We need the plate that closes a servo motor's brake room and carries its encoder and the encoder's cap. Datum: the joint face on the housing, z backwards.

- Housing: 76 mm square with 12 mm corner recesses, mouth 69.5 across and 2.5 deep, four M3 threads at (21.6, 33.4) and quarter turns. A brake plate 65.5 across ends 0.4 in front of the datum.
- Encoder base: stands at z 4 on a 19.96 pilot 2 long, with three M2.5 screws on a 35.6 circle at 0, 120 and 240 degrees. It is 36.6 across, but its feet round the screws reach out to radius 20.6.
- Circuit board: 45 across, from z 18.8 to 20.4, with notches 7.6 wide in to radius 18.5 at 35, 90, 145 and 270 degrees.
- Cap: 46.6 inside, sealed by a 44 x 1.5 O-ring. M2.5 screws enter radially at z 31.5 (35, 145, 270 degrees) and at z 19 and 27.5 (90 degrees).
- Splashes outside; the cap may be knocked. Sealant goes into the joint on the housing and under the heads of the screws in plate and cap. 10,000 a year.

The cap's screws enter far above the plate, most of them beyond the circuit board, so something must reach up to them. Four posts do this, cast in one with the plate in A380. At the foot they are 6.6 mm wide and start at radius 18.9 mm; with their 1 degree of draft they clear the board's notches by about 0.7 mm.

Posts and sealing ring are turned together to 46.4 mm, so the cap slides on with 0.1 mm all round and is held along nearly its whole length. The O-ring groove is 44.2 mm across and 2 mm wide. The cap leaves 1.2 mm for a 1.5 mm ring, a squeeze of 20%.

The plate is 4 mm thick, enough to sink the M3 heads. Its spigot is only a ring, open to 66.3 mm, because the brake plate lies inside it. The 20 mm bore centres the encoder base and is turned in the same set-up as the cap's seat.

CAD program (build123d, mm):

```python
"""End plate."""

import functools
import math
from build123d import *

SIDE = 76
RECESS = 12                  # corner recesses, for the key on the mounting screws
RECESS_EDGE_R = 4
RECESS_ROOT_R = 5
DRAFT = 0.6                  # on the outside of the die castings
STOCK = 0.5                  # on their turned faces
PLATE_Z = 119
PLATE_T = 4
PLATE_SCREW = (21.6, 33.4)   # four M3
CLEAR = {2.5: 2.9, 3: 3.4, 4: 4.5}
COUNTERSINK_D = 6.8          # ISO 10642 M3
SPIGOT_PLAY = 0.04
PLATE_SPIGOT = (69.5, 2)
BRAKE_PLATE = (22.5, 65.5, 2.9)
CAP_D = 49
CAP_T = 1.2
CAP_SEAT_D = CAP_D - 2 * CAP_T - 0.2
CAP_RING = (41.6, 7)         # bore, height
O_GROOVE = (2, 2, 44.2)      # from the deck, width, diameter: the cap squeezes the ring 20%
CAP_POST = (6.6, 18.9, 30.6)  # width, inner face, height
CAP_SCREWS = (35, 145, 270)
CAP_SCREW_Z = 150.5
DECK_BORE = 20
BASE_CIRCLE = 35.6
BASE_ANGLES = (0, 120, 240)
OUTLET_SCREWS = (138, 146.5)
CUT = Mode.SUBTRACT
LOW = (Align.CENTER, Align.CENTER, Align.MIN)
HIGH = (Align.CENTER, Align.CENTER, Align.MAX)


def polar(radius, angle):
    return radius * math.cos(math.radians(angle)), radius * math.sin(math.radians(angle))


def around(radius, angles, z=0):
    return [(*polar(radius, angle), z) for angle in angles]


def corners(point, z=0):
    """A point and its three copies, a quarter turn apart."""
    x, y = point
    return [(x, y, z), (-y, x, z), (-x, -y, z), (y, -x, z)]


def level(z):
    return Plane.XY.offset(z)


def radial(radius, angle, z):
    """A place whose z axis points away from the motor's axis."""
    return Rot(0, 0, angle) * Pos(radius, 0, z) * Rot(0, 90, 0)


def half_section(*points):
    """Points (radius, z), to be revolved about z."""
    with BuildSketch(Plane.XZ) as section:
        Polygon(*points, align=None)
    return section.sketch


def annulus(bore, outside, z=0):
    with BuildSketch(level(z)) as ring:
        Circle(outside / 2)
        Circle(bore / 2, mode=CUT)
    return ring.sketch


def body_outline(z):
    """The square with its four corner recesses."""
    with BuildSketch(level(z)) as outline:
        Rectangle(SIDE, SIDE)
        with GridLocations(SIDE, SIDE, 2, 2):
            Rectangle(2 * RECESS, 2 * RECESS, mode=CUT)
        roots, edges = outline.vertices().group_by(lambda v: round(math.hypot(v.X, v.Y)))
        fillet(roots, RECESS_ROOT_R)
        fillet(outline.vertices().group_by(lambda v: round(math.hypot(v.X, v.Y)))[-1], RECESS_EDGE_R)
    return outline.sketch


def finished(builder):
    """The one solid of a part."""
    (solid,) = builder.part.solids()
    return solid


POST_ANGLES = (*CAP_SCREWS, 90)
RING_TOP = PLATE_T + CAP_RING[1]
POST_TOP = PLATE_T + CAP_POST[2]
PLATE_SPIGOT_BORE = BRAKE_PLATE[1] + 0.8


@functools.cache
def cast_end_plate():
    """As it leaves the die, which parts at the front face."""
    width, inner, height = CAP_POST
    seat, spigot, nose = CAP_SEAT_D / 2 + STOCK, PLATE_SPIGOT[0] / 2 + STOCK, -PLATE_SPIGOT[1] - STOCK
    with BuildPart() as casting:
        extrude(body_outline(-STOCK), amount=PLATE_T + STOCK, taper=DRAFT)
        fillet(casting.faces().sort_by(Axis.Z)[-1].edges(), 0.8)
        revolve(half_section((PLATE_SPIGOT_BORE / 2 - STOCK - 0.1, -STOCK), (PLATE_SPIGOT_BORE / 2 - STOCK + 0.1, nose), (spigot - 0.1, nose), (spigot, -STOCK)), Axis.Z)
        # seat of the cap: a ring and four posts
        revolve(half_section((CAP_RING[0] / 2, PLATE_T), (CAP_RING[0] / 2 + 0.35, RING_TOP), (CAP_SEAT_D / 2, RING_TOP), (CAP_SEAT_D / 2, PLATE_T)), Axis.Z)
        with BuildSketch(level(PLATE_T)):
            for angle in POST_ANGLES:
                with Locations(Rot(0, 0, angle) * Pos(inner, 0)):
                    Rectangle(8, width, align=(Align.MIN, Align.CENTER))
        extrude(amount=height, taper=1)
        revolve(half_section((seat + 0.2, PLATE_T), (seat - 0.2, POST_TOP), (SIDE / 2, POST_TOP), (SIDE / 2, PLATE_T)), Axis.Z, mode=CUT)
        revolve(half_section((CAP_SEAT_D / 2 - 1, PLATE_T), (CAP_SEAT_D / 2 - 1, RING_TOP), (seat + 0.14, RING_TOP), (seat + 0.24, PLATE_T)), Axis.Z)
        with Locations((0, 0, -STOCK)):
            Cone(DECK_BORE / 2 - STOCK - 0.2, DECK_BORE / 2 - STOCK + 0.15, PLATE_T + STOCK, align=LOW, mode=CUT)
    return finished(casting)


PLATE_CAP_SEAT = [(CAP_SEAT_D / 2 - 0.6, POST_TOP), (CAP_SEAT_D / 2, POST_TOP - 1), (CAP_SEAT_D / 2, PLATE_T), (CAP_SEAT_D / 2 + 2, PLATE_T)]
PLATE_BORE = [(DECK_BORE / 2 + 0.3, PLATE_T), (DECK_BORE / 2, PLATE_T - 0.3), (DECK_BORE / 2, -1)]
PLATE_FACE = [((PLATE_SPIGOT[0] - SPIGOT_PLAY) / 2 - 0.4, -PLATE_SPIGOT[1]), ((PLATE_SPIGOT[0] - SPIGOT_PLAY) / 2, 0.4 - PLATE_SPIGOT[1]),
              ((PLATE_SPIGOT[0] - SPIGOT_PLAY) / 2, 0), (0.62 * SIDE, 0)]
PLATE_RECESS = [(PLATE_SPIGOT_BORE / 2, -PLATE_SPIGOT[1]), (PLATE_SPIGOT_BORE / 2, 0), (DECK_BORE / 2 - 1, 0)]
CAP_THREADS = [(angle, CAP_SCREW_Z) for angle in CAP_SCREWS] + [(90, z) for z in OUTLET_SCREWS]

with BuildPart() as plate:
    add(cast_end_plate())
    revolve(half_section(*PLATE_CAP_SEAT, (PLATE_CAP_SEAT[-1][0], POST_TOP)), Axis.Z, mode=CUT)
    revolve(half_section(*PLATE_BORE, (0, -1), (0, PLATE_T)), Axis.Z, mode=CUT)
    revolve(half_section(*PLATE_RECESS[::-1], *PLATE_FACE, (PLATE_FACE[-1][0], -4), (PLATE_RECESS[-1][0], -4)), Axis.Z, mode=CUT)
    extrude(annulus(O_GROOVE[2], CAP_D, PLATE_T + O_GROOVE[0]), amount=O_GROOVE[1], mode=CUT)
    with Locations(corners(PLATE_SCREW, PLATE_T)):
        CounterSinkHole(CLEAR[3] / 2, COUNTERSINK_D / 2, PLATE_T, 90)
    with Locations(around(BASE_CIRCLE / 2, BASE_ANGLES)):
        Cylinder(2.5 / 2, PLATE_T, align=LOW, mode=CUT)
    with Locations([radial(CAP_D / 2, angle, z - PLATE_Z) for angle, z in CAP_THREADS]):
        Cylinder(2.5 / 2, 6, align=HIGH, mode=CUT)

result = finished(plate)
```
